A drone's equipment pod needs a lid over its battery and power board. Crews open it at every battery change, by hand and often with cold fingers.

Measured from the floor under the pod's middle plane (x across, y up from that plane, z along):
- The joint is flat at y = 27, from z = 113 to 494.
- The lid continues the pod's oval: half width 22 at z = 113, 72 at 330 and 58 at 494; crown at y = 34, 55 and 52.
- Half width of the bay's mouth: 28 at z = 147, 45.5 at 200, 57 at 260, 60.5 at 330, 59.5 at 384, 49.5 from 394 to 406, 59 at 416, 48.5 at 488.
- The pod has 6 x 3 magnets flush in the joint at (±18.5, 140) and (±56, 400).
- A notch in each flank of the pod, 22 wide and 14 deep below the joint at z = 455, lets a fingertip under the lid.
- The fixed nose begins at z = 494 and holds a compass at about x = 0, y = 20, z = 519.
- Leads below reach y = 43 at x = 30.
- The battery gives 27 A in hover, in air up to 35 °C, and needs a draught. In hover the pod stands tail down, outside the rotors' wash.

Make 50 a year.

Opening by feel decides the shape. A lip 5 mm deep enters the bay with 0.6 mm of play, and its 2 mm chamfer finds the mouth before the lid is square. Four magnets opposite those in the pod hold it, so there is no catch to break and no tool to carry. In pod and lid alike, the left front magnet goes in with the opposite pole up from the right one: at the compass their fields then nearly cancel, to about 1 µT, where like poles would add up to about 14 µT.

I mould it in polyurethane foam, parted at the flat joint. The inside is hollowed to a 4 mm wall under the crown, which clears the highest lead by about 4 mm. The lip follows the bay's waist near z = 400, and that leaves solid foam for the front magnets. Without draft the hollow's walls, up to 27 mm deep, and the lid's two end faces would bind in the mould. So they have 1°, which narrows the hollow by up to 0.5 mm a side at its roof and leans the ends inward toward the crown, where the seam at the nose opens by up to 0.5 mm.

Four slots of 6 x 26 mm air the bay, two near the front and two near the tail, so in cruise air can enter over the battery and leave behind the board. In hover warm air rises the other way, from tail to front, and only weakly. The pack can bear that: at about 5 mΩ for each of its four cells it gives off 27² x 0.02 = 15 W. Four fifths of its 3.3 Ah last 350 s, which makes 5.1 kJ and warms its 330 g, at about 1 J/gK, by 16 °C to 51 °C, under the usual limit of 60 °C.

The part in CadQuery (millimetres):

```python
"""Canopy."""

import math
import cadquery as cq

BOND = 0.2
LEAD_IN = 2  # of the lip, which finds the bay by feel
LID_SHELL = 4
DRAFT = 1  # degree, by which the hollow's walls and the end faces leave the mould
TAIL = 113
NOSE_SEAM = 494
POD_ROWS = [(TAIL, 22, 6, 34), (117, 27.5, 9, 37), (124, 31, 11.5, 38.5), (137, 36, 15.5, 40), (160, 45, 23, 43), (200, 58, 34, 48), (230, 64.5, 39.5, 51),
            (260, 69, 42, 53), (330, 72, 42, 55), (395, 71.5, 42, 55), (430, 69, 42, 55), (470, 63, 40.5, 54), (NOSE_SEAM, 58, 38, 52)]
FULLNESS = (2.8, 2.3)  # of belly and back; 2 is an ellipse
DECK = 27  # where the lid meets the pod
BAY = [(28, 147), (45.5, 200), (57, 260), (60.5, 330), (59.5, 384), (49.5, 394), (49.5, 406), (59, 416), (48.5, 488)]  # (half width, z) at the deck
LIP_W, LIP_H, LIP_PLAY = 4.5, 5, 0.6
MAGNET_D, MAGNET_H = 6, 3
CANOPY_MAGNETS = ((18.5, 140), (56, 400))  # with opposite poles up on left and right, the front ones make 1 uT at the nose's compass, 130 away
CANOPY_VENTS, CANOPY_VENT = ((24, 440), (24, 178)), (6, 26)  # in cruise air comes in over the battery and leaves behind the board; in hover it rises the other way


def plan(y):
    """A level sketch plane at y, drawn in (x, z); it extrudes downward, toward the belly."""
    return cq.Workplane("XZ", origin=(0, y, 0))


def both(points):
    """Points with their mirror images across the middle."""
    return [(side * x, v) for x, v in points for side in (1, -1)]


def closed(half):
    """An outline from its right half."""
    return [*half, *((-x, z) for x, z in reversed(half))]


def faired(rows, count):
    """Rows at even steps, on curves that pass through the given ones and never overshoot them."""
    steps = [math.dist(a[:2], b[:2]) for a, b in zip(rows, rows[1:])]
    rates = [[(v - u) / h for u, v in zip(a, b)] for a, b, h in zip(rows, rows[1:], steps)]
    slopes = [rates[0], *([2 * p * q / (p + q) if p * q > 0 else 0 for p, q in zip(a, b)] for a, b in zip(rates, rates[1:])), rates[-1]]
    out = []
    for i in range(count - 1):
        s, k = i * sum(steps) / (count - 1), 0
        while s > steps[k]:
            s, k = s - steps[k], k + 1
        t, h = s / steps[k], steps[k]
        out.append([(1 + 2 * t) * (1 - t) ** 2 * a + t * (1 - t) ** 2 * h * p + t * t * (3 - 2 * t) * b + t * t * (t - 1) * h * q
                    for a, b, p, q in zip(rows[k], rows[k + 1], slopes[k], slopes[k + 1])])
    return [*out, rows[-1]]


def oval(z, half, belly, back):
    """A pod's section at z, widest at y = 0."""
    points = []
    for k in range(24):
        across, high = math.sin(k * math.pi / 12), math.cos(k * math.pi / 12)
        depth, full = (back, FULLNESS[1]) if high > 0 else (belly, FULLNESS[0])
        swell = (abs(across) ** full + abs(high) ** full) ** (-1 / full)
        points.append(cq.Vector(half * across * swell, depth * high * swell, z))
    return cq.Wire.assembleEdges([cq.Edge.makeSpline(points, periodic=True, parameters=list(range(25)))])


def pod_skin():
    return cq.Workplane(obj=cq.Solid.makeLoft([oval(*row) for row in faired(POD_ROWS, 40)]))


def bay_outline(inset):
    outline = cq.Wire.makePolygon([cq.Vector(x, z, 0) for x, z in closed(BAY)], close=True)
    face = cq.Face.makeFromWires(outline.offset2D(-inset, "intersection")[0])
    return face.fillet2D(max(7 - inset, 3), face.Vertices()).outerWire()


def magnet_pockets(points, y, depth):
    return plan(y).pushPoints(points).circle((MAGNET_D + BOND) / 2).extrude(depth)


def make_canopy():
    """The pod's lid: a chamfered lip leads it into the bay, and four magnets hold it"""
    skin = pod_skin()
    lean = math.tan(math.radians(DRAFT))

    # narrower toward the roof
    height = 40
    opening = bay_outline(LIP_W + LIP_PLAY)
    roof = opening.offset2D(-height * lean, "intersection")[0].moved(cq.Location(cq.Vector(0, 0, -height)))
    hollow = cq.Solid.makeLoft([opening, roof]).moved(plan(DECK - LIP_H - 1).plane.location)
    room = cq.Workplane(obj=hollow).intersect(skin.translate((0, -LID_SHELL, 0)))

    lip = (
        plan(DECK)
        .placeSketch(cq.Sketch().face(bay_outline(LIP_PLAY)))
        .extrude(LIP_H)
        .faces("<Y").edges().chamfer(LEAD_IN)
    )

    # the end faces lean inward toward the crown
    top = 60
    low, high = lean, (top - DECK + 1) * lean
    span = (
        cq.Workplane("YZ")
        .polyline([(DECK, TAIL + low), (top, TAIL + high), (top, NOSE_SEAM - high), (DECK, NOSE_SEAM - low)])
        .close()
        .extrude(80, both=True)
    )

    vents = plan(top).pushPoints(both(CANOPY_VENTS)).slot2D(CANOPY_VENT[1], CANOPY_VENT[0], 90).extrude(top - DECK)

    return (
        skin.intersect(span)
        .union(lip)
        .cut(room)
        .cut(magnet_pockets(both(CANOPY_MAGNETS), DECK + MAGNET_H, MAGNET_H))
        .cut(vents)
    )


result = make_canopy()
```
